Rear cover of a spur gearbox, carrying the shafts' rear bearings. Datum: joint face and output axis; y up, z rearward.
- Needle bearings 22 x 12 at y 58, 102.25 and 146; thrust washers 26 across run at z -8; up to 3 kN each.
- Input shaft, y 178.5: bearing 32 x 9 from z -15, wave washer 1.6 behind it; shaft ends at z 4. Access plug M20 x 1.5, 9 long, collar 25.
- Case face: 103 wide at y 51, 108 above y 178, arched top at 236; below y 51 the case leaves a gap 96 wide, down to y 5.
- Case has six M6 threads (x ±38; y 15, 120, 216) and 6 mm dowels at (42, 139), (-42, 178.5).
- Passing through: M12 screws at (±38.5, 38.5), heads at z 6; 13 mm screw heads at (±43, 156.5 and 200.5).
- Grease-tight; 1,000 a year.

At 1,000 a year, a gravity die in A356 pays against milling a curved cover from solid. The outside has at least 1° of draft and the inner bosses 3°. Joint face, bearing seats and dowel holes are then milled in one set-up, because they set the gear centres.

Bosses reach 8 mm into the gear room for the needle bearings and 15 mm for the input bearing. Idler and input lie only 32.5 mm apart, so they share one boss, bored 27 wide down to z -8 for the idler's washer. Needle seats are 21.96, a press fit for drawn cups. At 3 kN they see about 11 MPa.

The lower end is a tongue with 1 mm of play in the case's gap. The M12 seats open sideways through its edges. The motor screws' heads pass through 15 mm holes without bearing on the cover, so it comes off without the motor. The back is 13 to 19 mm deep over the bearings, with a 2 mm rim radius.

The part in FreeCAD (millimetres):

```python
"""Gear cover. Here z = 0 lies on the output axis, 71 mm in front of the joint face (SPLIT); a station (..._AT) is z + 570.
The gears run in grease. The flange sealant in the joint is not drawn"""

import math
import FreeCAD as App
import Part
from FreeCAD import Vector

LEAD_IN = 0.5
TIE_SQUARE = 77
TIE_CLEAR = 13.5
TIES = [(sx * TIE_SQUARE / 2, sy * TIE_SQUARE / 2) for sx, sy in ((1, 1), (-1, 1), (-1, -1), (1, -1))]
REAR_AT = 570
STAGES = [(1.25, 19, 37), (1.5, 19, 40), (2, 17, 41)]  # module, pinion, wheel
IDLER = (STAGES[0][0], 33)  # module, teeth; between the first pinion and its wheel
SECOND_Y = STAGES[2][0] * sum(STAGES[2][1:]) / 2
FIRST_Y = SECOND_Y + STAGES[1][0] * sum(STAGES[1][1:]) / 2
IDLER_Y = FIRST_Y + IDLER[0] * (IDLER[1] + STAGES[0][2]) / 2
MOTOR_Y = IDLER_Y + IDLER[0] * (IDLER[1] + STAGES[0][1]) / 2
SHAFTS = [(0, FIRST_Y), (0, SECOND_Y), (0, IDLER_Y)]  # those in needle bearings
NEEDLE_BEARING_OD = 22
NEEDLE_D = NEEDLE_BEARING_OD - 0.04
NEEDLE_SEAT = 13
WASHER_D = 26
REAR_BOSS_AT = 633
BALL_6002 = (15, 32, 9)
INPUT_BEARINGS = (574, 626)
WAVE_WASHER = (31.6, 26.4, 0.4, 1.6)  # outside, bore, sheet, working height (3 when free): it takes up the input shaft's play
CASE_AT = 573
SPLIT_AT = 641
CASE_END = 660
CASE_HALF = 55
CASE_R = 10
SPLIT_TOP = (228, 236)
DRAFT, WAIST_DRAFT, COVER_FALL = 1, 3, 8  # degrees: outside, the case's sides below the swell, the cover's top
CORE_DRAFT, CAST_R = 3, 1.5
SPLIT_SWELL = (122, 178)
CHEEK_TOP, TONGUE_HALF, TONGUE_BOTTOM, TONGUE_PLAY = 51, 48, 5, 1  # tongue
SHAFT_BOSS, INPUT_BOSS = 32, (50, 40)
UPPER_TIE_AT = 647
TIE_SEAT = 20
ADAPTER_BOLTS = [(sx * 43, sy * 22) for sx in (1, -1) for sy in (1, -1)]
COVER_BOLTS, COVER_BOLT_AT = [(sx * 38, y) for y in (15, 120, 216) for sx in (1, -1)], 646
DOWELS = [(42, 139), (-42, MOTOR_Y)]
DOWEL_D = 6
DOWEL_PLAY = 0.03
COVER_BACK = [(0, 660, 0), (60, 660, 0), (127, 653, 2), (132, 659, 4), (185, 660, 30), (240, 646, 0)]  # height, station, radius
COVER_EDGE = 2  # radius round its back
COVER_RELIEF = (58, 30, 214, 2)  # width, from, to, depth
CRANK_PLUG = (20, 1.5, 9, 25, 4)  # thread, pitch, length, collar, its thickness
CRANK_PLUG_AT = 657
M6 = dict(d=6, core=5, clear=6.6, seat=11)
M8 = dict(d=8, core=6.8, clear=9, seat=15, tap=17, drill=21)


def edge(points):
    """A line through two points or an arc through three."""
    return (Part.LineSegment(*points) if len(points) == 2 else Part.Arc(*points)).toShape()


def rounding(before, corner, after, radius):
    """Start, middle and end of the arc that rounds a corner."""
    u, v = (before - corner).normalize(), (after - corner).normalize()
    half = u.getAngle(v) / 2
    reach = radius / math.tan(half)
    middle = corner + (u + v).normalize() * (radius / math.sin(half) - radius)
    return [corner + u * reach, middle, corner + v * reach]


def rounded_outline(corners):
    """A closed wire round corners (point, radius)."""
    points = [point for point, _ in corners]
    bends = []
    for i, (point, radius) in enumerate(corners):
        after = points[(i + 1) % len(points)]
        bends.append(rounding(points[i - 1], point, after, radius) if radius else [point])
    edges = []
    for i, bend in enumerate(bends):
        edges.append(edge([bends[i - 1][-1], bend[0]]))
        if len(bend) == 3:
            edges.append(edge(bend))
    return Part.Wire(edges)


def slot(a, b, d, z):
    """Outline of a slot of width d at z, with its end arcs about a and b."""
    a, b = Vector(*a, z), Vector(*b, z)
    u = (b - a).normalize() * (d / 2)
    n = Vector(-u.y, u.x, 0)
    return Part.Wire([edge(p) for p in ([a - n, b - n], [b - n, b + u, b + n], [b + n, a + n], [a + n, a - u, a - n])])


def bore(d, z0, z1, at):
    """Cylinders along z."""
    return [Part.makeCylinder(d / 2, z1 - z0, Vector(x, y, z0)) for x, y in at]


def mouth(d, z, at):
    """Lead-in chamfer of a bore that runs up from z."""
    return [Part.makeCone(d / 2 + LEAD_IN, d / 2, LEAD_IN, Vector(x, y, z)) for x, y in at]


def _c(station):
    return station - REAR_AT


SPLIT = _c(SPLIT_AT)


def lean(length, angle=DRAFT):
    return abs(length) * math.tan(math.radians(angle))


WAIST_HALF, HEAD_HALF = (CASE_HALF - lean(SPLIT_AT - CASE_AT, angle) for angle in (WAIST_DRAFT, DRAFT))  # at the split


def arched_outline(z, corners, head, top, swell):
    """An outline of the cover at z. Its right side rises from corners (x, y, radius), swells out to the half width head, and ends in the arched top."""
    waist, (eaves, crown) = corners[-1][0], top
    points = [Vector(-corners[0][0], corners[0][1], z)]
    points += [Vector(x, y, z) for x, y, _ in corners]
    points.append(Vector(waist, swell[0], z))
    side, last = [], None
    for i, (_, _, radius) in enumerate(corners, 1):
        bend = rounding(points[i - 1], points[i], points[i + 1], radius)
        if last:
            side.append([last, bend[0]])
        side.append(bend)
        last = bend[-1]
    side.append([last, points[-1]])

    # the swell leaves the waist upright
    dx, dy = head - waist, swell[1] - swell[0]
    r = (dx**2 + dy**2) / (2 * dx)
    half = math.asin(dy / r) / 2
    swell_end = Vector(head, swell[1], z)
    side.append([points[-1], Vector(waist + r - r * math.cos(half), swell[0] + r * math.sin(half), z), swell_end])

    # the eaves, rounded between the upright side and the arch
    rise = crown - eaves
    arch_r = (head**2 + rise**2) / (2 * rise)
    arch_centre = Vector(0, crown - arch_r, z)
    x = head - CASE_R
    centre = Vector(x, arch_centre.y + math.sqrt((arch_r - CASE_R) ** 2 - x**2), z)
    out, up = Vector(1, 0, 0), (centre - arch_centre).normalize()
    bend = [centre + out * CASE_R, centre + (out + up).normalize() * CASE_R, centre + up * CASE_R]
    side += [[swell_end, bend[0]], bend]

    def mirrored(p):
        return Vector(-p.x, p.y, p.z)

    arch = [bend[-1], Vector(0, crown, z), mirrored(bend[-1])]
    other_side = [[mirrored(p) for p in reversed(part)] for part in reversed(side)]
    bottom = [mirrored(side[0][0]), side[0][0]]
    return Part.Wire([edge(part) for part in [bottom, *side, arch, *other_side]])


ADAPTER_HOLES = [(x, MOTOR_Y + y) for x, y in ADAPTER_BOLTS]
BEARING_SHOULDERS = (32, 27)  # bores behind the input shaft's front bearing, in the case, and behind its rear one, here


def cover_section(z):
    i, fall = lean(z - SPLIT), lean(z - SPLIT, COVER_FALL)
    tongue, shoulder = TONGUE_HALF - TONGUE_PLAY - i, CHEEK_TOP + 0.5 + i
    corners = [(tongue, TONGUE_BOTTOM + TONGUE_PLAY + i, CASE_R), (tongue, shoulder, 1), (WAIST_HALF - i, shoulder, COVER_EDGE + 0.5)]
    return arched_outline(z, corners, HEAD_HALF - i, [y - fall for y in SPLIT_TOP], SPLIT_SWELL)


COVER_END = max(station for _, station, _ in COVER_BACK)


def cover_skin():
    """The cover behind the split."""
    back = [(COVER_BACK[0][0], SPLIT_AT - 1, 0), (COVER_BACK[-1][0], SPLIT_AT - 1, 0), *reversed(COVER_BACK)]
    skin = Part.makeLoft([cover_section(SPLIT), cover_section(_c(COVER_END) + 1)], True, True)
    outline = rounded_outline([(Vector(-2 * CASE_HALF, y, _c(station)), r) for y, station, r in back])
    skin = skin.common(Part.Face(outline).extrude(Vector(4 * CASE_HALF, 0, 0)))
    rim = []  # the rim of the back, without the lines that cross it
    for e in skin.Edges:
        centre = e.CenterOfMass
        crosses = abs(centre.x) < 1 and 50 < centre.y < 200
        if e.BoundBox.ZMin > SPLIT + 1 and not crosses:
            rim.append(e)
    return skin.makeFillet(COVER_EDGE, rim)


COVER_BALL_END = INPUT_BEARINGS[1] + BALL_6002[2] + WAVE_WASHER[3]
FLOOR = SPLIT + COVER_RELIEF[3]


def drafted_slot(a, b, d, z0, z1, spread):
    """A slot of width d at z0 that is wider by spread all round at z1."""
    return Part.makeLoft([slot(a, b, d, z0), slot(a, b, d + 2 * spread, z1)], True, True)


def cover_relief():
    """The shallow hollow inside the cover, from which its bosses rise."""
    width, start, end, depth = COVER_RELIEF
    return drafted_slot((0, start + width / 2), (0, end - width / 2), width, FLOOR, SPLIT, lean(depth, CORE_DRAFT))


def cover_bosses():
    height = FLOOR - _c(REAR_BOSS_AT)
    bosses = []
    for y in (SECOND_Y, FIRST_Y):
        bosses.append(Part.makeCone(SHAFT_BOSS / 2, SHAFT_BOSS / 2 - lean(height, CORE_DRAFT), height, Vector(0, y, FLOOR), Vector(0, 0, -1)))
    end = _c(INPUT_BEARINGS[1])
    bosses.append(drafted_slot((0, IDLER_Y), (0, MOTOR_Y), INPUT_BOSS[1], FLOOR, end, -lean(FLOOR - end, CORE_DRAFT)))  # idler and input shaft share one
    return bosses


boss, motor, back = _c(REAR_BOSS_AT), [(0, MOTOR_Y)], _c(CASE_END) + 5
cover = cover_skin().cut(cover_relief())
for part in cover_bosses():
    cover = cover.fuse(part)
floor_edges = [e for e in cover.Edges if all(abs(v.Z - FLOOR) < 1e-4 for v in e.Vertexes)]
cover = cover.makeFillet(CAST_R, floor_edges)

cuts = bore(WASHER_D + 1, _c(INPUT_BEARINGS[1]), boss, [(0, IDLER_Y)])
cuts += bore(NEEDLE_D, boss, boss + NEEDLE_SEAT, SHAFTS)
cuts += mouth(NEEDLE_D, boss, SHAFTS)
cuts += bore(BALL_6002[1], _c(INPUT_BEARINGS[1]), _c(COVER_BALL_END), motor)
cuts += mouth(BALL_6002[1], _c(INPUT_BEARINGS[1]), motor)
cuts += bore(BEARING_SHOULDERS[1], _c(COVER_BALL_END), _c(COVER_BALL_END) + 2, motor)
cuts += bore(CRANK_PLUG[0], _c(COVER_BALL_END), back, motor)
cuts += bore(CRANK_PLUG[3] + 1, _c(CRANK_PLUG_AT), back, motor)
cuts += bore(M8["seat"], SPLIT, back, ADAPTER_HOLES)  # the heads of the adapter's screws pass through
cuts += bore(TIE_CLEAR, SPLIT, back, TIES[:2])
for x, y in TIES[:2]:
    outer = 2 * math.copysign(TONGUE_HALF, x) - x
    seat = Part.Face(slot((x, y), (outer, y), TIE_SEAT, _c(UPPER_TIE_AT)))
    cuts.append(seat.extrude(Vector(0, 0, back - _c(UPPER_TIE_AT))))  # seats of the upper screws, open toward the case's cheeks
cuts += bore(M6["clear"], SPLIT, back, COVER_BOLTS)
cuts += bore(M6["seat"], _c(COVER_BOLT_AT), back, COVER_BOLTS)
cuts += bore(DOWEL_D + DOWEL_PLAY, SPLIT, back, DOWELS)
for tool in cuts:
    cover = cover.cut(tool)

result = cover
Part.show(result)
```
